- Connects the fixed contact in a breaker's lower pole to the left bus of a panel; 100 A continuous, at most 3.5 A/mm².
- Datum: the bus's M6 stud axis and the bus's front face. The strap lies on that face under a 14 mm washer.
- Bus: its outer edge is 6.7 mm left of the stud.
- Contact tip: 6 x 6 mm, facing right; its back is 10.8 mm right, its centre 15 mm forward and 25.7 mm up. It takes about 10 N.
- Breaker case: its back is 3 mm in front of the bus face, its lower end 14.5 mm above the stud. Inside the pole there is 12.5 mm of width, centred on the tip.
- Metal of the other hot leg is close by, so the strap must be insulated outside the case, except at its joint.
- The breaker comes off forward for replacement.
- Make 100,000 a year.

The strap has only 3 mm between the bus and the back of the case, so its outside part must be thin and flat. Copper 2.5 mm thick fits there and still carries the current.

Inside the pole the strap is 12 mm wide, 30 mm² or 3.3 A/mm². Where it turns down toward the stud it narrows to 11.5 mm: 100 / (11.5 x 2.5) = 3.48 A/mm², just inside the limit. That narrowing comes from setting the flat's edge 1 mm clear of the bend, so the corner doesn't tear when it is formed. Below it the strap widens to 14.5 mm round a 6.4 mm hole. It ends flush with the bus's outer edge, where the 14 mm washer overhangs by 0.3 mm.

The upright end rises 19.5 mm, 1.5 mm past the contact tip, so the tip is backed over its whole face.

It is stamped and bent in a progressive die. After brazing it is tinned, with the contact tip masked, because tin on its face would help the contacts to weld. Then it is coated with epoxy outside the case, with the joint masked. Once the nut is off, it lifts off the stud together with the breaker.

CAD program (OpenSCAD, mm):

```openscad
// Left load strap.
// x runs right from the panel's centre line, y forward from the bus's front face,
// z down from midway between the breaker's poles; the stud's axis is at x = -33.8, z = 35.7.

$fn = 96;

BUS_X = 40.5;
BUS_STUD = [33.8, 406.5];
STRAP = 2.5;
STUD_HOLE = 6.4;
BREAKER_Y = 442.2;
POLE = 10;
STRAP_BAND = 12;
FIXED_X = -23;
LOAD_X = 26;
LOAD_Y = STRAP / 2;
LOAD_END = 19.5;
STUD_EDGE = 7.5;
UPRIGHT = FIXED_X - STRAP / 2;

near = POLE - STRAP_BAND / 2;
far = POLE + STRAP_BAND / 2;
root = 2 * STRAP - FIXED_X;
stud = BREAKER_Y - BUS_STUD[1];

runner = [
    [LOAD_X, far + 10, 3],
    [root + 1, far + 4, 2],
    [root + 1, far],
    [root, far],
    [root, near],
    [BUS_X, near, 3]
];
tab = [
    [BUS_X, stud + STUD_EDGE, 6.5],
    [LOAD_X, stud + STUD_EDGE, 6.5]
];

function xy(p) = [p[0], p[1]];
function unit(v) = v / norm(v);

// The arc of radius r that rounds corner p between its neighbours a and b.
function arc(a, p, b, r) =
    let (
        u = unit(a - p),
        v = unit(b - p),
        half = acos(u * v) / 2,
        centre = p + unit(u + v) * r / sin(half),
        start = p + u * r / tan(half) - centre,
        from = atan2(start[1], start[0]),
        turn = -sign(cross(u, v)) * (180 - 2 * half),
        steps = ceil($fn * abs(turn) / 360)
    )
    [for (i = [0 : steps])
        centre + r * [cos(from + turn * i / steps), sin(from + turn * i / steps)]];

// A polygon; a third number rounds that corner.
module outline(points) {
    n = len(points);
    polygon([
        for (i = [0 : n - 1])
            let (p = points[i])
            each len(p) > 2
                ? arc(xy(points[(i + n - 1) % n]), xy(p), xy(points[(i + 1) % n]), p[2])
                : [p]
    ]);
}

// The flat part, to the plan in x and z.
module flat_part() {
    translate([0, LOAD_Y, 0])
        rotate([90, 0, 0])
            linear_extrude(STRAP, center = true)
                mirror([1, 0])
                    difference() {
                        outline(concat(runner, tab));
                        translate([BUS_STUD[0], stud])
                            circle(d = STUD_HOLE);  // lug M6
                    }
}

// Copper 2.5 x 12, bent up from the flat part in its pole.
module bent_band() {
    translate([0, 0, POLE])
        linear_extrude(STRAP_BAND, center = true)
            outline([
                [UPRIGHT - 2 * STRAP, 0],
                [FIXED_X, 0, 2 * STRAP],
                [FIXED_X, LOAD_END],
                [FIXED_X - STRAP, LOAD_END],
                [FIXED_X - STRAP, STRAP, STRAP],
                [UPRIGHT - 2 * STRAP, STRAP]
            ]);
}

union() {
    flat_part();
    bent_band();
}
```
